- Shuts a belt drive into the side of a robot's forearm. Each arm has two such sides, with the same hole pattern, symmetrical about the centre line.
- Datum: the wrist axis; x points to the tool, y is height on the flat side face.
- Face: from x = -310 to a round nose of 52.5 radius centred at x = 10. Half height 53.5 at the rear and 55.5 at x = -215.
- M4 threads, 10 deep: (-287, ±26), (-178, ±43), (-62, ±42), (44, ±27).
- A soft seal, 0.8 thick when squeezed, lies between.
- Inside, on one side: pulleys on the centre line at x = -225 and 0, up to 24.2 above the face, and screw heads 5 high at x = -249 and -201, y = ±38.5. On the other: pulleys at x = -137.5 and 0, up to 19.7. On both: screw heads within 45 of the wrist axis, 2 high.
- Knocks from totes and people; IP54; opened for belt service.
- 1000 a year.

The same pattern on both sides means one casting can serve left and right, if it is symmetrical about its centre line. I keep it so.

Totes and people will knock it, so I prefer metal to a formed plastic shell. At 1000 a year a sand pattern pays where a die of this size hardly would. Sand-cast A356 asks for thick, even walls and draft: 4 mm all over, 3° on the sides, and a 17 mm round on the outer rim that sheds blows.

The outline follows the forearm, 361 mm long and 110 high, and stays just inside the face's edge. The depth is 30 mm. With the seal, the roof's inside lies 26.8 above the face and clears the pulleys by 2.6.

Eight bosses, 15 mm across, run out into the side wall, so they stiffen it and fill with it. The screw heads sit in 8 mm counterbores, 12 mm above the rim, where nothing catches them. Only the rim is milled, and the holes drilled.

The model, in CadQuery:

```python
"""Forearm cover. x runs from the elbow axis, J3, so the brief's datum, the wrist axis, lies at x = 625.
z rises outward from the milled rim, which the seal holds 0.8 off the face."""

import math
import cadquery as cq

FOREARM = 625  # J3 to the wrist centre, along the forearm
STOCK = 3  # sets the height of the milling cut; this rim is cast with 2 to mill off
DRAFT = 1.5
CLEAR = {3: 3.4, 4: 4.5, 5: 5.5, 6: 6.6, 8: 9, 10: 11}  # ISO 273 medium
SINK = {3: 6.5, 4: 8, 5: 9.5, 6: 11, 8: 14.5, 10: 17.5}  # counterbores


def polar(radius, angle, x=0, y=0):
    return x + radius * math.cos(math.radians(angle)), y + radius * math.sin(math.radians(angle))


FORK_NOSE = FOREARM + 10  # the middle of the face's round nose
SIDE_COVER = [(356, -23, 30), (410, 0, 55), (FORK_NOSE, 0, 52), (410, 0, 55), (356, 23, 30)]
SIDE_COVER_DEEP, SIDE_COVER_WALL = 30, 4
SIDE_COVER_SPOTS = [(x, side * z) for x, z in ((338, 26), (447, 43), (563, 42), (FOREARM + 44, 27)) for side in (-1, 1)]
SIDE_COVER_BOSSES = [[(x, y, 7.5), (x - 20, y, 7.5) if x < SIDE_COVER[0][0] else (max(x, 2 * x - FORK_NOSE), 2 * y, 7.5)] for x, y in SIDE_COVER_SPOTS]  # each runs out into the wall


def tangents(circles, inset=0):
    """For each circle (x, y, radius), anticlockwise: where a taut band meets it, lies on it and leaves it."""
    ways = []
    for (x0, y0, r0), (x1, y1, r1) in zip(circles, circles[1:] + circles[:1]):
        ways.append(math.degrees(math.atan2(y1 - y0, x1 - x0) - math.acos((r0 - r1) / math.hypot(x1 - x0, y1 - y0))))
    arcs = []
    for (x, y, r), a, b in zip(circles, ways[-1:] + ways, ways):
        sweep = (b - a) % 360
        arcs.append([polar(r - inset, a + f * sweep, x, y) for f in (0, 0.5, 1)])
    return arcs


def band(circles, z, inset=0):
    """The outline, at height z, of a taut band round the circles."""
    arcs = tangents(circles, inset)
    outline = cq.Workplane("XY", origin=(0, 0, z)).moveTo(*arcs[0][0])
    for (_, middle, end), following in zip(arcs, arcs[1:]):
        outline = outline.threePointArc(middle, end).lineTo(*following[0])
    return outline.threePointArc(*arcs[-1][1:]).close()


skin = (
    band(SIDE_COVER, -2)
    .extrude(SIDE_COVER_DEEP + 2, taper=3)
    .faces(">Z").edges().fillet(17)
)

room = (
    band(SIDE_COVER, -2, SIDE_COVER_WALL)
    .extrude(SIDE_COVER_DEEP + 2 - SIDE_COVER_WALL, taper=3)
    .faces(">Z").edges().fillet(17 - SIDE_COVER_WALL)
)
for boss in SIDE_COVER_BOSSES:
    room = room.cut(band(boss, SIDE_COVER_DEEP).extrude(-SIDE_COVER_DEEP - 3, taper=DRAFT))

# the stock that stands below the rim
milled = cq.Workplane("XY", origin=(500, 0, 0)).rect(420, 150).extrude(-(2 * STOCK + 1))

cover = (
    skin.cut(room)
    .cut(milled)
    .copyWorkplane(cq.Workplane("XY", origin=(0, 0, SIDE_COVER_DEEP)))
    .pushPoints(SIDE_COVER_SPOTS)
    .cboreHole(CLEAR[4], SINK[4], SIDE_COVER_DEEP - 12)
)

result = cover
```
